The column of a table tennis robot lifts balls to a throwing head and carries that head. You design its rear shell, which also ties the column to the hopper.

Datum: the column's vertical axis, y rearward, z from the ground.
- Hopper wall behind: inner face at y = 78 at z = 86, leaning in to 76.4 at z = 236. Six 3.5 mm screws come through it, with their tips at y = 64, at x = ±32, z = 86, 175 and 236.
- Column front: runs from z = 200 to 469.5, its sides at x = ±43.5 by the seam. It meets you at y = 45 up to z = 365, then curves back to 54 at z = 420. Its four tabs, rear face y = 11, take 2.9 x 25 mm screws from behind at x = ±32, z = 255 and 345.
- A gearmotor reaches back to y = 50.5 between z = 106 and 138.
- Cables run up at y = 60.
- Above z = 455 a collar leaves room to y = 59.3. The hopper's rim leaves x = ±43.8.

Someone may push the head, at z = 690, with 45 N. 10,000 a year, indoors.

The push makes 45 x (690 − 236) = 20 N m at the top row of hopper screws. Top and bottom rows 150 mm apart turn that into about 136 N at the bottom row and, with the push itself, 181 N at the top one. That is some 90 N a screw, which plastic bosses can hold. So the shell runs down to z = 76, well below the column's front.

It is injection moulded in ABS with 2.5 mm walls. The slope where the rear face steps in, from z = 403 to 421, keeps to that too: its inner face lies 2.5 mm forward of the outer one and 1 mm down. At 3.5 mm down the slope would be 4.2 mm thick, show sink marks and slow the cycle. Two ribs at x = ±32 run from z = 86 to 345 and link all the screw places, so the load passes in line. The six bosses have blind pilots, and outside pads that fill the varying gap to the leaning wall.

The front's tabs lie 65 mm ahead of the rear face. Four tubes reach them, and the screws go in through 6.4 mm wells.

The rear face stands at y = 76 to leave room for cables, then steps in to 59 near the top to fit under the collar. Low down, the front edge sits at y = 52, clear of the gearmotor.

The part in build123d (millimetres):

```python
"""Column back."""

import math
from build123d import *

WALL, DRAFT, DEEP_DRAFT = 2.5, 1.0, 0.6
CLEAR = 3.2
WELL = 6.4
BIG_PILOT = 2.7
HOPPER_WALL = 2.8
BAY_REAR = 203
SEAM_Z = 67
SPINE_X, SPINE_ROWS = 32, (86, 175, 236)  # the screws that come through the hopper's wall
HOLDER_SCREWS = [(s * SPINE_X, z) for s in (-1, 1) for z in SPINE_ROWS]
HOLDER_PILOT_L = 14  # from the back of the column; it leaves room behind the screws' tips
PAN_Y = 122
COLUMN_R = 43
COLUMN_TOP = 469.5
COLUMN_BACK = 59
BACK_SEAM, BULGE_Y, BULGE_TOP, BULGE_R = 45, 76, 421, 15
BACK_FOOT, BACK_RELIEF = 76, 52  # the back runs down past the gearmotor, to just below the lowest screws
COLUMN_SEAM = [(BACK_RELIEF, 40), (BACK_RELIEF, 156), (BACK_SEAM, 174), (BACK_SEAM, 365, 120), (54, 420, 30), (54, 480)]
STACK_SCREWS = [(s * SPINE_X, z) for s in (-1, 1) for z in (255, 345)]
TAB_Y, TAB_T = 8, 3
AXES = {"x": Vector(1, 0, 0), "y": Vector(0, 1, 0), "z": Vector(0, 0, 1)}


def slope(degrees):
    return math.tan(math.radians(degrees))


def level(axis, w):
    """The sketch plane square to an axis at w. Its coordinates are (y, z), (x, z) or (x, y)."""
    return {"x": Plane.YZ.offset(w), "y": Plane.XZ.offset(-w), "z": Plane.XY.offset(w)}[axis]


def line_of(corners, closed=True):
    """A wire through corners (u, v) or (u, v, radius)."""
    spots, turns = [Vector(c[0], c[1]) for c in corners], []
    for k, (corner, p) in enumerate(zip(corners, spots)):
        if len(corner) < 3 or not corner[2]:
            turns.append((p, None, p))
            continue
        a, b = (spots[k - 1] - p).normalized(), (spots[(k + 1) % len(spots)] - p).normalized()
        half = math.radians(a.get_angle(b)) / 2
        run = corner[2] / math.tan(half)
        turns.append((p + a * run, p + (a + b).normalized() * (corner[2] / math.sin(half) - corner[2]), p + b * run))
    edges = []
    for k, (start, middle, end) in enumerate(turns):
        if middle is not None:
            edges.append(Edge.make_three_point_arc(start, middle, end))
        if closed or k + 1 < len(turns):
            edges.append(Edge.make_line(end, turns[(k + 1) % len(turns)][0]))
    return Wire(edges)


def outline(corners):
    return Face(line_of(corners))


def both_sides(half):
    return half + [(-c[0], *c[1:]) for c in reversed(half)]


def oblong(u0, u1, v0, v1, r=0):
    return outline([(u0, v0, r), (u1, v0, r), (u1, v1, r), (u0, v1, r)])


def prism(axis, profile, start, end, draft=DRAFT):
    """The profile drawn at start and extruded to end, narrowing by the draft."""
    face, run = profile.moved(level(axis, start).location), AXES[axis] * (end - start)
    face = face if face.normal_at().dot(run) > 0 else -face
    return Solid.extrude_taper(face, run, draft) if draft else Solid.extrude(face, run)


def block(x0, x1, y0, y1, z0, z1):
    return prism("z", oblong(x0, x1, y0, y1), z0, z1, 0)


def peg(axis, at, d, root, tip, draft=DEEP_DRAFT):
    """A boss or a cored hole from root to tip, d across at its tip."""
    plane = Plane(level(axis, root).from_local_coords(at), z_dir=AXES[axis] * (tip - root))
    length = abs(tip - root)
    return Solid.make_cone(d / 2 + length * slope(draft), d / 2, length, plane) if draft else Solid.make_cylinder(d / 2, length, plane)


def pin(axis, at, d, start, end):
    return peg(axis, at, d, start, end, 0)


def pilot(axis, at, d, mouth, floor):
    """A cored hole for a thread-forming screw, d across at its mouth."""
    return peg(axis, at, d - 2 * abs(floor - mouth) * slope(DEEP_DRAFT), mouth, floor)


def join(*solids):
    add(list(solids))


def cut(*solids):
    add(list(solids), mode=Mode.SUBTRACT)


def keep(solid):
    add(solid, mode=Mode.INTERSECT)


def common(a, b):
    return Compound(a.intersect(b).solids())


def wall_lean(z):
    """How far the hopper's wall has drawn in at a height."""
    return (z - SEAM_Z) * slope(DEEP_DRAFT)


def column_x(y, inset=0):
    """Half the width of the column's straight sides."""
    return COLUMN_R - inset + y * slope(DEEP_DRAFT)


def behind_seam():
    return prism("x", outline([*COLUMN_SEAM, (120, 480), (120, COLUMN_SEAM[0][1])]), -70, 70, 0)


def column_back_body(inset):
    seam = BACK_SEAM
    x, y, flat = column_x(seam, inset), BULGE_Y - inset, COLUMN_BACK - inset
    plan = both_sides([(x + 5 * slope(DEEP_DRAFT), seam - 5), (x - (y - seam) * slope(DEEP_DRAFT), y, BULGE_R - inset)])
    top = BULGE_TOP - 0.4 * inset  # keeps the slope, at 46 degrees, as thick as the walls
    shoulder = outline([(y + 8, top - 9 - y + flat), (flat, top, 8 + inset), (flat, 490), (y + 8, 490)])
    return prism("z", outline(plan), BACK_FOOT, COLUMN_TOP, 0) - prism("x", shoulder, -70, 70, 0)


def column_back_wells():
    return [peg("y", at, WELL, BULGE_Y + 1, TAB_Y + TAB_T + WALL) for at in STACK_SCREWS]


def column_back_pilots():
    return [pilot("y", at, BIG_PILOT + 0.15, BULGE_Y + 6, BULGE_Y - HOLDER_PILOT_L) for at in HOLDER_SCREWS]


bay = lambda z: BAY_REAR - HOPPER_WALL - wall_lean(z) - PAN_Y
with BuildPart() as back:
    join(column_back_body(0))
    cut(column_back_body(WALL))
    # two ribs run from the lowest bosses up to the highest wells
    ribs = [prism("y", oblong(s * SPINE_X - 1.1, s * SPINE_X + 1.1, SPINE_ROWS[0], STACK_SCREWS[-1][1]), BULGE_Y, BACK_SEAM + 1, DEEP_DRAFT) for s in (-1, 1)]
    join(*[common(solid, column_back_body(1)) for solid in [*ribs, *[peg("y", at, 7.5, BULGE_Y, BULGE_Y - HOLDER_PILOT_L - 2) for at in HOLDER_SCREWS]]])
    keep(behind_seam())
    join(*[common(peg("y", at, WELL + 3.6, BULGE_Y, TAB_Y + TAB_T), column_back_body(1) + block(-41, 41, 0, 50, 200, 400)) for at in STACK_SCREWS])
    join(*[peg("y", at, 8, BULGE_Y - 4, bay(at[1])) - column_back_body(1.5) for at in HOLDER_SCREWS])
    cut(*column_back_wells(), *[pin("y", at, CLEAR, 0, 20) for at in STACK_SCREWS], *column_back_pilots())

result = back.part
```
